This is the long segment of a prosthetic thumb that houses its own drive. From the root pivot, x runs to the tip and z toward the palm. The root is a 12 mm wide bracket on a 3 mm pin, about which the thumb swings 42°. Fully open, a 2 mm cross pin in the bracket, 18 mm long, lies at (-0.7, -10.6) and may serve as a stop. The tip, 11.8 mm wide, hinges on a 3 mm pin at (71, -4). The drive lies along z = -6: a mounting bush, 12.4 mm across, from x = 26.5 to 36.5, then a 12 x 26 mm motor. Toward the root a 7 mm hexagonal nut slides and must not turn. The drive presses with 330 N. A short link joins the nut to the cross pin and folds at about 590 N, so that a knock on the tip spares the drive. A flat link, 6.35 to 7.85 mm to one side of the middle, runs from near the root pivot to the tip. A rubber sleeve is glued on between x = 13 and 16. Twenty a year.

Fork, motor tube, nut guide and link slot all lie inside one thumb-sized shape, so I sinter it in PA12 as a single piece. Milling could not reach the side slot and the hexagon together.

The motor goes in from the tip end through a 12.75 mm bore and seats on a wall at x = 26.5. The bush is glued there. 330 N over its 390 mm² of surface is under 1 MPa, and the 590 N of a knock 1.5 MPa, which spares the nylon a thread. The tip's cheeks stand only 12.4 mm apart, and a bore that ended at x = 66 would leave the 12.4 mm bush no play between them on its way in. So the bore runs on to x = 77, past the cheeks' ends. It hollows each cheek by less than 0.2 mm and gives the bush 0.35 mm of play all the way.

In front of that wall the bore becomes a hexagon of 7.25 mm, which guides the nut and takes the screw's torque. The play allows for a printed surface.

Both ends are forks with 12.4 mm between their cheeks. At the root, two heels come to rest on the ends of the cross pin when the thumb is fully open, so the drive is not the stop. The link has its own slot beside the motor, and a channel on the palm side carries the motor's lead. A groove 0.6 mm deep holds the sleeve's bead.

The model, in CadQuery:

```python
"""Thumb body. Its heels lie on the ends of the cross pin when it is fully open, or when a knock has folded the link between nut and cross pin."""

import math
import cadquery as cq

THUMB_SPREAD, SPREAD_RANGE = 24, (10, 52)
PIVOT = 3
PIVOT_HEAD = (5.4, 0.8)
PIN = 2
THUMB_JOINT, THUMB_DRIVE_Z, THUMB_WALL, THUMB_FORK, MOTOR_BUSH = (71, -4), -6, 26.5, (6.2, 8), (12.4, 10)
THUMB_CRANK, THUMB_LINK_FOOT, THUMB_LINK_HEAD, THUMB_TIP_BEND = (-8.8, -6), (4, 6), (-3, -6.5), 28
THUMB_ROWS = [(-7, -11, 11, -9, 8, 3.5), (14, -12, 12, -14, 11, 2.8), (30, -12.5, 12.5, -15, 10.5, 2.5), (50, -11.5, 11.5, -14.5, 8.5, 2.7), (66, -11, 11, -15.5, 6, 3.2), (79, -10.6, 10.6, -16, 4, 3.6)]
THUMB_RIBS, THUMB_GUIDE_FLATS = (33, 4.2, 6), 7.25
CRANK_PIN = 18
GAITER_BEAD = (13, 16, 0.6)


def polar(r, angle):
    return r * math.cos(math.radians(angle)), r * math.sin(math.radians(angle))


def turned(point, angle):
    """A point (x, z) turned about Y."""
    c, s = polar(1, angle)
    return point[0] * c + point[1] * s, point[1] * c - point[0] * s


def belt(sketch, *discs):
    """The outline that runs anticlockwise round discs (x, y, radius)."""
    normals = [math.atan2(b[1] - a[1], b[0] - a[0]) - math.acos((a[2] - b[2]) / math.dist(a[:2], b[:2])) for a, b in zip(discs, discs[1:] + discs[:1])]
    for k, (x, y, r) in enumerate(discs):
        sweep = (normals[k] - normals[k - 1]) % math.tau
        turns = [normals[k - 1] + f * sweep for f in (0, 0.5, 1)]
        start, middle, end = [(x + r * math.cos(t), y + r * math.sin(t)) for t in turns]
        sketch = sketch.lineTo(*start) if k else sketch.moveTo(*start)
        sketch = sketch.threePointArc(middle, end)
    return sketch.close()


def cross_section(x, y0, y1, z0, z1, n, mid):
    """The outline across X at x. n: 2 an ellipse, 3 full, 6 nearly square."""
    y, half, edges = (y0 + y1) / 2, (y1 - y0) / 2, []
    for high in (z1 - mid, z0 - mid):
        turns = [k * math.pi / 200 for k in range(201)]
        rise = [abs(math.sin(t)) ** (2 / n) if 0 < k < 200 else 0 for k, t in enumerate(turns)]
        fine = [cq.Vector(x, y + half * math.copysign(abs(math.cos(t)) ** (2 / n), math.cos(t)), mid + high * r) for t, r in zip(turns, rise)]
        run = [0.0]
        for a, b in zip(fine, fine[1:]):
            run.append(run[-1] + (b - a).Length)
        points = [fine[0]]
        for k in range(1, 12):
            s = run[-1] * k / 12
            i = sum(r <= s for r in run) - 1
            points.append(fine[i] + (fine[i + 1] - fine[i]) * ((s - run[i]) / (run[i + 1] - run[i])))
        points.append(fine[-1])
        ways = [cq.Vector(0, 0, sign * high).normalized() * (run[-1] / 12) for sign in (1, -1)]
        edges.append(cq.Edge.makeSpline(points, tangents=ways, parameters=[float(k) for k in range(13)], scale=False))
    return cq.Wire.assembleEdges(edges)


def evened(rows, count):
    """Rows at even steps, on curves that pass through the given ones and never overshoot them."""
    steps = [math.hypot(b[0] - a[0], max(abs(v - u) for u, v in zip(a[1:5], b[1:5]))) for a, b in zip(rows, rows[1:])]
    rates = [[(v - u) / h for u, v in zip(a, b)] for a, b, h in zip(rows, rows[1:], steps)]
    slopes = [rates[0], *([2 * p * q / (p + q) if p * q > 0 else 0 for p, q in zip(a, b)] for a, b in zip(rates, rates[1:])), rates[-1]]
    out = []
    for i in range(count):
        s, k = i * sum(steps) / (count - 1), 0
        while k < len(steps) - 1 and s > steps[k]:
            s, k = s - steps[k], k + 1
        t, h = s / steps[k], steps[k]
        out.append([(1 + 2 * t) * (1 - t) ** 2 * a + t * (1 - t) ** 2 * h * p + t * t * (3 - 2 * t) * b + t * t * (t - 1) * h * q
                    for a, b, p, q in zip(rows[k], rows[k + 1], slopes[k], slopes[k + 1])])
    return out


def body(rows, wall=0.0, count=18):
    """A smooth solid along X through rows. With wall: the room inside, which runs past the open ends."""
    rows = [(*r, (r[3] + r[4]) / 2) for r in rows]
    if wall:
        near = [(rows[max(k - 1, 0)], rows[min(k + 1, len(rows) - 1)]) for k in range(len(rows))]
        rows = [(r[0], *(r[i] + wall * math.hypot(1, (b[i] - a[i]) / (b[0] - a[0])) * (1 if i % 2 else -1) for i in range(1, 5)), *r[5:]) for r, (a, b) in zip(rows, near)]
        rows[0] = (rows[0][0] - 1, *rows[0][1:])
        rows[-1] = (rows[-1][0] + 1, *rows[-1][1:])
    return cq.Workplane(obj=cq.Solid.makeLoft([cross_section(*r) for r in evened(rows, count)]))


THUMB_FOOT_AT = turned(THUMB_LINK_FOOT, -THUMB_SPREAD)
THUMB_HEAD_AT = tuple(a + b for a, b in zip(THUMB_JOINT, turned(THUMB_LINK_HEAD, -THUMB_TIP_BEND)))
THUMB_PIVOT = 20.5


def thumb_skin(wall=0.0):
    return body(THUMB_ROWS, wall, count=10)


def gaiter_groove():
    start, end, depth = GAITER_BEAD
    band = cq.Workplane("YZ", origin=(start, 0, 0)).rect(40, 40).extrude(end - start)
    return band.cut(thumb_skin(depth))


(inner, outer), end, (x, z) = THUMB_FORK, THUMB_JOINT[0], turned(THUMB_CRANK, -SPREAD_RANGE[1])

heels = (
    cq.Workplane("XZ")
    .polyline([(x, -4), (x, z - 2.2), (x + 5, z - 2.2), (12, z + 1), (12, -4)])
    .close()
    .extrude(CRANK_PIN / 2, both=True)
    .edges(cq.selectors.NearestToPointSelector((x, 0, z - 2.2)))
    .fillet(0.5)
    .edges(cq.selectors.NearestToPointSelector((x + 5, 0, z - 2.2)))
    .fillet(4)
    .cut(cq.Workplane("XZ", origin=(x, 0, z)).circle(PIN / 2).extrude(CRANK_PIN, both=True))
    .cut(cq.Workplane("XY").box(60, 2 * inner, 60))
)

side_view = belt(
    cq.Workplane("XZ"),
    (0, 0, 5.5), (16, -12, 5), (end - 6, -15, 2), (end - 1, -11.5, 3), (*THUMB_JOINT, 5.5), (end - 14, 6, 4), (16, 8, 5), (0, 7, 3.5),
).extrude(15, both=True)
part = thumb_skin().cut(gaiter_groove()).intersect(side_view)

part = part.cut(cq.Workplane("XY").box(25, 2 * inner, 40).translate((3.5, 0, 0)))
part = part.cut(
    cq.Workplane("XZ")
    .polyline([(end - 7.2, -20), (90, -20), (90, 20), (end - 11, 20), (end - 7.2, 0)])
    .close()
    .extrude(inner, both=True)
)

way_for_link = belt(
    cq.Workplane("XZ", origin=(0, outer, 0)),
    (THUMB_FOOT_AT[0] - 4, THUMB_FOOT_AT[1] + 1, 4),
    (THUMB_HEAD_AT[0] + 4, THUMB_HEAD_AT[1] - 0.5, 3.6),
).extrude(outer - inner + 0.5)
hubs = cq.Workplane("XZ", origin=(0, outer, 0)).pushPoints([(0, 0), THUMB_JOINT]).circle(2.7).extrude(outer - inner)
part = part.cut(way_for_link.cut(hubs))

part = part.cut(
    cq.Workplane("YZ", origin=(0, 0, THUMB_DRIVE_Z))
    .transformed(rotate=(0, 0, 90))
    .polygon(6, 2 * THUMB_GUIDE_FLATS / math.sqrt(3))
    .extrude(THUMB_WALL)
)
part = part.union(heels)

# runs out past the tip's cheeks, so that the bush passes them
part = part.cut(cq.Workplane("YZ", origin=(THUMB_WALL, 0, THUMB_DRIVE_Z)).circle((MOTOR_BUSH[0] + 0.35) / 2).extrude(50.5))
# the motor's lead and its plug
part = part.cut(cq.Workplane("YZ", origin=(0, -1, 2.75)).rect(8, 2.5).extrude(end).edges("|X").fillet(1))
part = part.cut(cq.Workplane("XZ", origin=(THUMB_FOOT_AT[0], inner, THUMB_FOOT_AT[1])).circle((PIN + 0.6) / 2).extrude(-9))

first, pitch, count = THUMB_RIBS
part = part.cut(
    cq.Workplane("XY", origin=(0, 0, -15))
    .pushPoints([(first + k * pitch, side * (13.1 - 0.2 * k)) for side in (1, -1) for k in range(count)])
    .circle(1.5)
    .extrude(25)
)

pivot_plane = cq.Workplane("ZX", origin=(0, THUMB_PIVOT / 2, 0))
pivots = [(0, 0), THUMB_JOINT[::-1]]  # (z, x)
part = part.cut(pivot_plane.pushPoints(pivots).circle((PIVOT_HEAD[0] + 0.4) / 2).extrude(3))
part = part.copyWorkplane(pivot_plane).pushPoints(pivots).cskHole(PIVOT, PIVOT + 0.6, 90)

result = part
```
